When a prosthetic thumb pinches or presses a button, it may touch anywhere from the front of its tip to the very end. That zone needs a soft, grippy surface.
- Seen from the side, the tip offers a flat about 7 mm long, then a curve of 4.7 mm radius that turns 96° round the end.
- The tip is 11 mm wide 3 mm before its end, and narrows to 3 mm at the end itself. A shallow seat can be cut in it.
- Brief push of 20 N on the flat; 0.3 kg held.
- It must be replaceable, and stand skin oil.
- 50 a year.

One strip covers both the flat and the end, so there is no joint where the thumb presses. It has 6.8 mm of flat, then follows the 4.7 mm radius through 95°, just short of the seat's end.

Nitrile rubber 1 mm thick bends round that radius by hand, so the strip is cut flat by laser, laid round the tip and glued. Moulding it in its curved shape would need a tool for 50 pieces a year.

It is 5.6 mm wide. The tip's faces slope away at the sides, so the seat has a wall along both edges only round the very end; elsewhere glue alone holds one edge or both. At the start of the flat, one edge overhangs the seat by about 0.8 mm, with a gap of up to 0.4 mm under it. That gap must be filled with glue, or the edge can catch and peel. A strip of the full 11 mm would overhang much further. On the flat alone, 20 N over 5.6 × 6.8 mm is about 0.5 MPa, which the rubber and glue take easily.

CAD program (FreeCAD, mm):

```python
"""Thumb pad."""

import math
import FreeCAD as App
import Part
from FreeCAD import Vector

PAD_THICK = 1
THUMB_PAD_WIDTH = 5.6
THUMB_PAD_FLAT = 6.8
THUMB_PAD_BEND = (4.7, 95)


def polar(centre, radius, angle):
    return centre + Vector(radius * math.cos(math.radians(angle)), 0, radius * math.sin(math.radians(angle)))


def prism(face, y):
    """A side view, drawn in x and z, from y[0] to y[1]."""
    return face.translated(Vector(0, y[0], 0)).extrude(Vector(0, y[1] - y[0], 0))


def both(width):
    return (-width / 2, width / 2)


def thumb_pad_side(thick):
    """The thumb's pad seen from the side: a flat, then a bend round the tip."""
    radius, angle = THUMB_PAD_BEND
    centre, last = Vector(THUMB_PAD_FLAT, 0, -radius), 90 - angle
    middle = (90 + last) / 2

    inner_start = Vector(0, 0, 0)
    inner_bend = Vector(THUMB_PAD_FLAT, 0, 0)
    inner_end = polar(centre, radius, last)
    outer_start = Vector(0, 0, thick)
    outer_bend = Vector(THUMB_PAD_FLAT, 0, thick)
    outer_end = polar(centre, radius + thick, last)

    edges = [
        Part.LineSegment(inner_start, inner_bend).toShape(),
        Part.Arc(inner_bend, polar(centre, radius, middle), inner_end).toShape(),
        Part.LineSegment(inner_end, outer_end).toShape(),
        Part.Arc(outer_end, polar(centre, radius + thick, middle), outer_bend).toShape(),
        Part.LineSegment(outer_bend, outer_start).toShape(),
        Part.LineSegment(outer_start, inner_start).toShape(),
    ]
    return Part.Face(Part.Wire(edges))


pad = prism(thumb_pad_side(PAD_THICK), both(THUMB_PAD_WIDTH))

result = pad
Part.show(result)
```
